Moulded into the hub of a rubber pump diaphragm, this part passes the drive's pull to the rubber without breaking through the diaphragm's front. Measured down from that front face, the hub is about 38 mm across and 7 mm thick; below it come a 2 mm support disc with a 6.4 mm bore and a 0.5 mm shim, and then an M6 thread 11 mm long in the connecting rod. The load is 243 N, 24 times a second; the part goes through the hot rubber mould, and 6,000 are needed a year.

Rubber holds a wide flat anchor much better than a bare screw, so the stud has a disc 34 mm across and 2 mm thick, 3.5 mm under the front face. Less its neck and holes, the disc bears on about 680 mm² of rubber: 243 / 680 = 0.36 MPa. Six 5 mm holes on a 23 mm circle let the rubber flow through and join above and below.

A 12 mm shoulder runs down to the hub's underside, where it seats metal to metal on the support disc. The M6 thread is 12 mm long, of which 9.5 mm engages in the rod. Its 20 mm² carries 12 MPa.

The piece is round apart from the holes, so it is turned from free-cutting steel bar and then drilled. Phosphating gives the rubber a surface to bond to.

CAD program (build123d, mm):

```python
"""Diaphragm stud."""

from build123d import *

HUB_T = 7
ANCHOR_D, ANCHOR_T, ANCHOR_UNDER, ANCHOR_HOLES, ANCHOR_HOLE, ANCHOR_PCD = 34, 2, 3.5, 6, 5, 23
STUD_D = 6
STUD_L = 12
SHOULDER_D = 12


def turned(points):
    """A solid of revolution about Z from (radius, z) corners."""
    with BuildPart() as body:
        with BuildSketch(Plane.XZ):
            Polygon(*points, align=None)
        revolve()
    return body.part


top, under, tip = -ANCHOR_UNDER, -ANCHOR_UNDER - ANCHOR_T, -HUB_T - STUD_L
with BuildPart() as stud:
    add(turned([(0, top), (ANCHOR_D / 2, top), (ANCHOR_D / 2, under), (SHOULDER_D / 2, under), (SHOULDER_D / 2, -HUB_T),
                (STUD_D / 2, -HUB_T), (STUD_D / 2, tip + 0.7), (STUD_D / 2 - 0.7, tip), (0, tip)]))
    with PolarLocations(ANCHOR_PCD / 2, ANCHOR_HOLES):
        Hole(ANCHOR_HOLE / 2)

result = stud.part
```
